This part carries a mower's front wheel shaft and ties its gearmotor to the chassis. We need 120,000 a year, two per mower.

Datum: the chassis side face on the axle line, z outward. The gearmotor lies inside, through a 42.4 mm hole in that face. It has a 20 mm pilot standing 2 mm proud, four M4 threads on a 36 mm circle at 45 degrees, and a 10 mm shaft. The wheel's hub begins at z 28.5, and the tyre's middle is at z 45. The chassis is plastic, with solid ribs behind the points 30 mm either side of the axle, 1 mm below it and 19.5 mm above. The flat seat is 75 mm wide and reaches 27 mm below the axle.

A knock puts 200 N upward on the tyre; the motor's peak is 7 N m. Outside is mud and hose water, inside must stay dry.

The 200 N knock acts well outside any bearing that fits here, so the seats must be stiff and in line. That calls for metal: A380, die-cast, with the bores and holes machined in one set-up, then painted with the bores masked.

A single 22 mm bore, open to the outside, takes two 10 x 22 x 6 bearings at z 2.5 and 13.5 and a lip seal outside them. Their centres are 11 mm apart, so the outer one carries 200 x 39.5 / 11 = 720 N. A 20 mm hole at the back centres the motor and leaves a shoulder for the first bearing.

The body is 74 x 54 mm and 26.5 long, which clears the hub by 2 mm. It is hollow round the bearing tube to keep the walls even for casting. A groove in the back face holds a 46 x 2 O-ring round the chassis hole. The four motor screws stand inside that ring, and their heads lie in the hollow, which is open to the wet: they must be M4 cap screws with a seal under the head, as plain ones would let water into the chassis. Four screws at the ribs hold it; the knock pulls each lower one with about 150 N.

The part in FreeCAD (millimetres):

```python
"""Drive housing."""

import math
import FreeCAD as App
import Part
from FreeCAD import Vector

CLEAR_35 = 4
HOUSING_SIZE = (74, 54)
HOUSING_L = 26.5
HOUSING_FLOOR = 4.5
DRIVE_SCREW_X = 30
DRIVE_SCREW_UP = (-1, 19.5)
DRIVE_SCREWS = [(side * DRIVE_SCREW_X, up) for side in (-1, 1) for up in DRIVE_SCREW_UP]
MOTOR_PCD = 36
MOTOR_PILOT = 20
DRIVE_BORE = 22
DRIVE_BEARINGS = (2.5, 13.5)


def polar(r, angle, at=(0, 0)):
    return at[0] + r * math.cos(math.radians(angle)), at[1] + r * math.sin(math.radians(angle))


def circle_of(count, r, start=0, at=(0, 0)):
    return [polar(r, start + k * 360 / count, at) for k in range(count)]


def slope(degrees):
    return math.tan(math.radians(degrees))


def outline(size, r, z=0, grow=0):
    """A closed rectangle with rounded corners, grown outward."""
    x, y = size[0] / 2 - r, size[1] / 2 - r
    bends = []
    for at, start in (((x, y), 0), ((-x, y), 90), ((-x, -y), 180), ((x, -y), 270)):
        bends.append([Vector(*polar(r + grow, start + turn, at), z) for turn in (0, 45, 90)])
    edges = []
    for bend, following in zip(bends, bends[1:] + bends[:1]):
        edges.append(Part.Arc(*bend).toShape())
        edges.append(Part.LineSegment(bend[-1], following[0]).toShape())
    return Part.Wire(edges)


def stepped(size, r, levels):
    """A solid through one outline, grown by so much at each level: (z, grow)."""
    return Part.makeLoft([outline(size, r, z, grow) for z, grow in levels], True, True)


def post(d, z0, z1, draft=1.0):
    """A round boss, d across at z0, that narrows toward z1."""
    return Part.makeCone(d / 2, d / 2 - (z1 - z0) * slope(draft), z1 - z0, Vector(0, 0, z0))


def rod(d, z0, z1, at=(0, 0)):
    return Part.makeCylinder(d / 2, z1 - z0, Vector(at[0], at[1], z0))


def o_ring_groove():
    """For a 46 x 2 O-ring, squeezed by a quarter."""
    return Part.makeCone(25.6, 25.4, 1.5).cut(Part.makeCone(22.7, 22.9, 1.5))


def drive_casting():
    top = HOUSING_L + 1
    room = stepped(HOUSING_SIZE, 4, [(HOUSING_FLOOR, -2.4 - (top - HOUSING_FLOOR) * slope(2)), (top, -2.4)])
    room = room.cut(post(28.4, 4, HOUSING_L + 2, draft=2))
    casting = stepped(HOUSING_SIZE, 4, [(0, -0.1), (2, 0), (HOUSING_L, -0.45)])
    return casting.cut(room).cut(o_ring_groove())


housing = drive_casting()
housing = housing.cut(rod(MOTOR_PILOT, -1, DRIVE_BEARINGS[0] + 1))
housing = housing.cut(rod(DRIVE_BORE, DRIVE_BEARINGS[0], HOUSING_L + 1))
housing = housing.cut(Part.makeCone(DRIVE_BORE / 2, DRIVE_BORE / 2 + 0.5, 0.5, Vector(0, 0, HOUSING_L - 0.5)))
for at in circle_of(4, MOTOR_PCD / 2, 45):
    housing = housing.cut(rod(4.5, -1, 5, at))
for at in DRIVE_SCREWS:
    housing = housing.cut(rod(CLEAR_35, -1, 5, at))

result = housing.removeSplitter()
Part.show(result)
```
